On each side of a tilting camera head, a bracket ties together the tilt shaft, one camera and the head's front shell. Datum: the tilt axis, with the head level.

- Shaft: 8 mm, with a flat that faces the rear. The bracket has 8 mm of width along it.
- Camera: lies flat on the bracket's outer side, with M3 threads 18 mm ahead of the axis, 6 mm above and below it.
- Front shell: two bosses end 30 mm ahead of the axis, 18 mm above and below it, at the middle of the bracket's width. They take 2.9 mm tapping screws, driven from behind.
- A reflective sensor looks sideways at a point 13.8 mm ahead and 12 mm below. It must see an edge there when the head is level, and only one state on each side of level, up to 30°.
- Loads: 40 N backwards, 0.45 N m.
- The same piece serves left and right; 400 a year.

Everything here meets within 8 mm of width, so a flat piece milled from 8 mm aluminium plate fits, with holes in its faces and edges. It is symmetrical about its centre line, so one piece serves both sides.

The shape is a T. The web is 24 mm high, which puts its lower edge 12 mm under the axis, exactly where the sensor looks. The edge is the home mark, so no separate flag is needed. The bar of the T stands at the front, 48 mm high, and reaches the shell's bosses. It is only 8 mm deep, which leaves room behind it for a driver on the tapping screws.

An M4 set screw enters from the rear edge and presses on the shaft's flat, which fixes the head's angle. The camera's screws pass through from the inner side.

At 40 N the ears see less than 2 MPa. Threads and screw heads set the sizes.

The model, in CadQuery:

```python
"""Head cheek. Lying flat: x toward the rear, y up. It joins the tilt's shaft to a camera and to the front shell; its lower edge is the flag of the tilt's home sensor."""

import cadquery as cq

SIDES = (-1, 1)
CLEAR = {2.5: 2.9, 3: 3.4, 4: 4.5, 5: 5.5, 6: 6.6, 8: 9, 12: 13}

TILT_BEARING = (8, 16, 5)
CHEEK_T = 8
CHEEK_FRONT = 30
CHEEK_BACK = 14
CHEEK_EAR = 18
EYE_SCREWS = [(-18, -6), (-18, 6)]

ear, waist, step = CHEEK_EAR + 6, 12, CHEEK_T - CHEEK_FRONT
half = [(CHEEK_BACK, waist), (step, waist), (step, ear), (-CHEEK_FRONT, ear)]
waist_corners = cq.selectors.BoxSelector(
    (step - 1, -waist - 1, 0), (step + 1, waist + 1, CHEEK_T)
)

cheek = (
    cq.Workplane("XY")
    .polyline(half + [(x, -y) for x, y in half[::-1]])
    .close()
    .extrude(CHEEK_T)
    .edges("|Z")
    .edges(waist_corners)
    .fillet(3.5)
    .edges("|Z and >X")
    .fillet(6)
    .edges("|Z and (>Y or <Y)")
    .fillet(1)
)

shaft_hole = cq.Workplane("XY").circle(TILT_BEARING[0] / 2).extrude(CHEEK_T)
eye_holes = cq.Workplane("XY").pushPoints(EYE_SCREWS).circle(CLEAR[3] / 2).extrude(CHEEK_T)
back_hole = (
    cq.Workplane("YZ", origin=(CHEEK_BACK, 0, CHEEK_T / 2))
    .circle(4 / 2)
    .extrude(-CHEEK_BACK)
)
ear_holes = (
    cq.Workplane("YZ", origin=(-CHEEK_FRONT, 0, CHEEK_T / 2))
    .pushPoints([(side * CHEEK_EAR, 0) for side in SIDES])
    .circle(3.2 / 2)
    .extrude(CHEEK_T)
)

result = cheek.cut(shaft_hole).cut(eye_holes).cut(back_hole).cut(ear_holes)
```
